Needed: the leg of a drone's undercarriage, 100 a year. It stands between a skid clamp and a bracket under the body, and leans 14° inward. Both end fittings will be made to suit its section. Datum: the skid's axis; z up the leg, x outward, y along the skid.

- The lower fitting's shoulder is at z = 72, the upper one's stop at z = 388.
- M3 bolts along y pass through it at (x, z) = (±7, 81), (-11, 251), (-11, 316) and (3.5, 381).
- At the top it stands between two plates 35 mm apart, and the fitting needs at least 2 mm on each side.
- Worst landing: 180 N straight up at the skid, 265 mm along y from the leg.
- Low mass; grass, drizzle and dust.

The off-centre landing bends the leg along the skid with 180 × 0.265 = 48 N m and also twists it, which calls for a closed section. I saw it from stock 6061-T6 square tube, 30 × 30 × 1.5, 316 mm long, and drill both walls together in a jig. Anodising suits wet grass.

The 30 mm depth leaves 2.5 mm a side for the fitting between the plates. The 30 mm width still lets the bolts at x = -11 pass inside the side wall: the hole's edge is 0.8 mm clear of it, so each bolt crosses two walls only. A 32 mm width would clear them by 1.8 mm, but 32 × 30 × 1.5 is not a stock size, and 32 m a year doesn't pay for a die.

With 1.5 mm walls the leg weighs about 146 g. The worst nominal stress, at the lowest bolt of the upper fitting with its hole taken off, is about 41 MPa against a yield near 275. Holes are 3.4 mm, for free assembly.

The part in build123d (millimetres):

```python
"""Leg."""

from build123d import *

M2_5 = 2.5
M3 = 3
M4 = 4
M5 = 5
CLEAR = {2: 2.4, M2_5: 2.9, M3: 3.4, M4: 4.5, M5: 5.5}
LEG, LEG_WALL, LEG_FOOT, LEG_TOP = (30, 30), 1.5, 72, 388  # stock square tube
LEG_BOLTS = [(3.5, 381), (-11, 316), (-11, 251)]
ANKLE_BOLT_X, ANKLE_BOLT_Z, TEE_BOLT_Z = 7, 81, 34
UP = (Align.CENTER, Align.CENTER, Align.MIN)
CUT = Mode.SUBTRACT
MIDDLE = ((0, 0),)


def bosses(d, start, end, places=MIDDLE, plane=Plane.XY, mode=Mode.ADD):
    """Cylinders square to a plane, between two heights over it."""
    with Locations(plane.offset(min(start, end))), Locations(*places):
        Cylinder(d / 2, abs(end - start), align=UP, mode=mode)


def holes(d, start, end, places=MIDDLE, plane=Plane.XY):
    bosses(d, start, end, places, plane, CUT)


def across(width):
    return -width / 2, width / 2


def mirrored(points):
    return [(s * x, y) for s in (1, -1) for x, y in points]


ANKLE_BOLTS, TEE_BOLTS = (mirrored([(ANKLE_BOLT_X, z)]) for z in (ANKLE_BOLT_Z, TEE_BOLT_Z))

with BuildPart() as leg:
    with BuildSketch(Plane.XY.offset(LEG_FOOT)):
        Rectangle(*LEG)
        Rectangle(LEG[0] - 2 * LEG_WALL, LEG[1] - 2 * LEG_WALL, mode=CUT)
    extrude(amount=LEG_TOP - LEG_FOOT)
    holes(CLEAR[M3], *across(LEG[1]), LEG_BOLTS + ANKLE_BOLTS, Plane.XZ)

result = leg.part
```
